The eyes of an animatronic head sit on a frame that tilts by 6°. This piece carries the frame's pivot on top of the neck.

- Datum: the neck's flat top face and the centreline.
- Neck top: 0.8 mm sheet with M4 holes on a 10 mm grid, up to 30 mm each side of centre. Bolts come from below.
- Eye frame: two legs, outer faces 27.5 mm each side of centre, with holes for M4 bolts. The pivot axis is 6.7 mm above the datum. The legs' ends are rounded at 5 mm about it.
- The pivot bolts must stand still while the legs turn on them.
- Loads: about 30 N down, shared by both sides, if the lifting servo stalls with the eyes held; 11 N fore and aft at the left side.
- Greased, indoors. Ten a year.

A U of 0.8 mm soft steel, 10 mm wide, holds both pivots in line from one flat base. It is laser-cut, bent twice, tumbled and nickel-plated.

Each pivot bolt is clamped to its lug by a nut on the inside and stands on inward as a stub axle. That stack sets the width: 27.5 mm to the leg, 0.5 mm of play, 3.2 mm for the nut and 0.8 mm of sheet make 32 mm each side, 64 mm overall. The lugs' holes can be a plain 4.3 mm, because nothing turns in them.

The holes are 6.7 mm above the underside. The legs' rounded ends then pass 0.9 mm above the cradle's floor.

Down, each lug takes 15 N from a leg 4.5 mm inside it: 68 N mm on 1.07 mm³ is about 65 MPa. Fore and aft, 11 N × 6.7 mm bends the lug across its 10 mm width, about 6 MPa. Acting 4.5 mm inside the lug, it also twists it: 50 N mm, about 25 MPa in shear. Thin sheet is enough.

The base has five holes on the neck's grid; the outer two are bolted, 40 mm apart.

CAD program (OpenSCAD, mm):

```openscad
// Cradle. The eye frame's pivot stands on it; the middle of its underside is the origin.

$fn = 96;

T = 0.8;  // sheet
BEND_R = 0.8;
PITCH = 10;
HOLE = 4.3;
STRIP = 10;
TOP_Z = 197.8;
PIVOT_Z = 204.5;
CRADLE_Y = 32;

high = PIVOT_Z - TOP_Z;
eps = 0.1;

function row(count, middle = 0) =
    [for (k = [0 : count - 1]) middle + PITCH * (k - (count - 1) / 2)];

module rounded(r) {
    offset(r = r) offset(delta = -r) children();
}

// Section of the bent strip, with y and z as its coordinates.
// Its legs run on past the rounded ends.
module folded(leg = high + STRIP) {
    difference() {
        rounded(BEND_R + T)
            translate([-CRADLE_Y, 0])
                square([2 * CRADLE_Y, leg]);
        rounded(BEND_R)
            translate([-CRADLE_Y + T, T])
                square([2 * (CRADLE_Y - T), leg]);
    }
}

// The strip seen along y: round ends about the pivot, and the pivot's hole.
module outline() {
    difference() {
        hull() {
            translate([0, high]) circle(d = STRIP);
            translate([-STRIP / 2, -1]) square([STRIP, 1]);
        }
        translate([0, high]) circle(d = HOLE);
    }
}

module cradle() {
    difference() {
        intersection() {
            rotate([90, 0, 90])
                linear_extrude(STRIP + 2, center = true)
                    folded();
            rotate([90, 0, 0])
                linear_extrude(2 * CRADLE_Y + 2, center = true)
                    outline();
        }
        for (y = row(5))
            translate([0, y, -eps])
                cylinder(d = HOLE, h = T + 2 * eps);
    }
}

cradle();
```
